- Connects a servomotor to the first stage of a joint reducer. The motor's bearings are its only support.
- Motor: shaft 32 k6 x 80 mm, 10 x 8 mm key, no thread in the end. Its face is 137 mm above the reducer's output face.
- Three wheels at 63 mm radius: 51 teeth, module 2, 20 degrees, shift -0.4, from 4 to 14 mm above the output face. The step is 4.25 to 1.
- It enters through a 52 mm hole, then through 54 mm holes in two discs that orbit by 2 mm.
- Nothing may stand out past the output face.
- 23 Nm rated, about 115 Nm in an emergency stop, up to 5,985 rpm.
- 10,000 a year.

The orbiting holes leave a clear radius of 27 - 2 = 25 mm, so the body is 48 mm across with 1 mm to spare. That gives 8 mm of wall round the motor shaft, enough for two M8 set screws. They hold the gear along the shaft, and the key carries the torque. The gear is 95 mm long and its bore 40 mm deep, which puts the toothed end 2 mm inside the output face.

Twelve teeth would be undercut without a shift of about 0.3; +0.4 avoids that and matches the wheels. The teeth are 14 mm long and overlap the wheels by 2 mm at each side. Behind them a 20 mm neck lies below the tooth roots, so the hob runs out freely. At 115 Nm it sees 73 MPa in torsion.

The part is round and slim, so I turn it from 16MnCr5 bar. Only the teeth are carburised; the motor end stays machinable.

The model, in build123d:

```python
"""Input gear. z = 0 is its toothed end, 2 mm above the reducer's output face; the motor end is up."""

import math
from build123d import *

LEAD_IN = 1
MODULE = 2
PRESSURE_ANGLE = 20
PINION_TEETH = 12
SHIFT = 0.4
BACKLASH = 0.05
PINION_TIP_D = MODULE * (PINION_TEETH + 2 + 2 * SHIFT)
INPUT_L = 95
INPUT_D = 48
PINION_W = 14
INPUT_NECK_D, INPUT_NECK_END, INPUT_CONE_END = 20, 29, 41
MOTOR_SHAFT_D, MOTOR_BORE_DEPTH, KEY_W, KEYWAY_TO = 32, 40, 10, 19.3  # key DIN 6885 10 x 8
KEY_RELIEF_D, KEY_RELIEF_W = 40.5, 5
SET_SCREW_THREAD = 8
SET_SCREW_Z, SET_SCREW_ANGLES = 78, (135, 225)  # from the toothed end, and from the keyway
DOWN = (Align.CENTER, Align.CENTER, Align.MAX)


def polar(radius, angle):
    return radius * math.cos(math.radians(angle)), radius * math.sin(math.radians(angle))


SET_SCREWS_AT = [Rot(0, 0, angle) * Pos(INPUT_D / 2, 0, SET_SCREW_Z) * Rot(0, 90, 0) for angle in SET_SCREW_ANGLES]


def section(points):
    """A half section of (radius, height) points, to revolve about z."""
    with BuildSketch(Plane.XZ) as sketch:
        Polygon(*points, align=None)
    return sketch.sketch


def tooth_chamfer(tip_d, face, way, edge):
    """What a chamfer takes off the tips at the face of a wheel whose metal lies toward `way`."""
    r = tip_d / 2
    return section([(r - edge - 1, face - way), (r + 1, face - way), (r + 1, face + way * (edge + 1))])


def wheel_outline(curves, count, start=0):
    """`count` repeats of a chain of curves (lists of points), joined by arcs about the centre."""
    edges = []
    for k in range(count):
        for i, points in enumerate(curves):
            here = [p.rotate(Axis.Z, start + 360 / count * k) for p in points]
            following = curves[(i + 1) % len(curves)][0].rotate(Axis.Z, start + 360 / count * (k + (i + 1) // len(curves)))
            edges.append(Edge.make_spline(here))
            edges.append(Edge.make_three_point_arc(here[-1], (here[-1] + following).normalized() * following.length, following))
    return Face(Wire(edges))


def tooth_half_angle(radius, module, teeth, shift, backlash):
    """Half the angle that an involute tooth takes up at this radius."""
    alpha, pitch_r = math.radians(PRESSURE_ANGLE), module * teeth / 2
    involute = lambda a: math.tan(a) - a
    thickness = module * (math.pi / 2 + 2 * shift * math.tan(alpha)) - backlash
    return math.degrees(thickness / 2 / pitch_r + involute(alpha) - involute(math.acos(min(1, pitch_r * math.cos(alpha) / radius))))


def gear_outline(module, teeth, shift, backlash):
    """An involute wheel with a tooth on +x."""
    root, tip = module * (teeth / 2 + shift - 1.25), module * (teeth / 2 + shift + 1)
    radii = [root + (tip - root) * k / 8 for k in range(9)]
    flank = [(r, tooth_half_angle(r, module, teeth, shift, backlash)) for r in radii]
    return wheel_outline([[Vector(*polar(r, -a)) for r, a in flank], [Vector(*polar(r, a)) for r, a in reversed(flank)]], teeth)


outside, neck, bore, relief = INPUT_D / 2, INPUT_NECK_D / 2, MOTOR_SHAFT_D / 2, KEY_RELIEF_D / 2
floor = INPUT_L - MOTOR_BORE_DEPTH
with BuildPart() as pinion:
    revolve(section([
        (0, PINION_W), (neck, PINION_W), (neck, INPUT_NECK_END), (outside, INPUT_CONE_END),
        (outside, INPUT_L - LEAD_IN), (outside - LEAD_IN, INPUT_L), (bore + LEAD_IN, INPUT_L), (bore, INPUT_L - LEAD_IN),
        (bore, floor + KEY_RELIEF_W), (relief, floor + KEY_RELIEF_W), (relief, floor), (0, floor)]), Axis.Z)
    extrude(gear_outline(MODULE, PINION_TEETH, SHIFT, BACKLASH), PINION_W, dir=(0, 0, 1))
    revolve(tooth_chamfer(PINION_TIP_D, 0, 1, LEAD_IN), Axis.Z, mode=Mode.SUBTRACT)
    with Locations(*SET_SCREWS_AT):
        Cylinder(SET_SCREW_THREAD / 2, outside, align=DOWN, mode=Mode.SUBTRACT)
    with Locations((0, 0, floor + KEY_RELIEF_W)):
        Box(KEYWAY_TO, KEY_W, MOTOR_BORE_DEPTH, align=(Align.MIN, Align.CENTER, Align.MIN), mode=Mode.SUBTRACT)

result = pinion.part
```
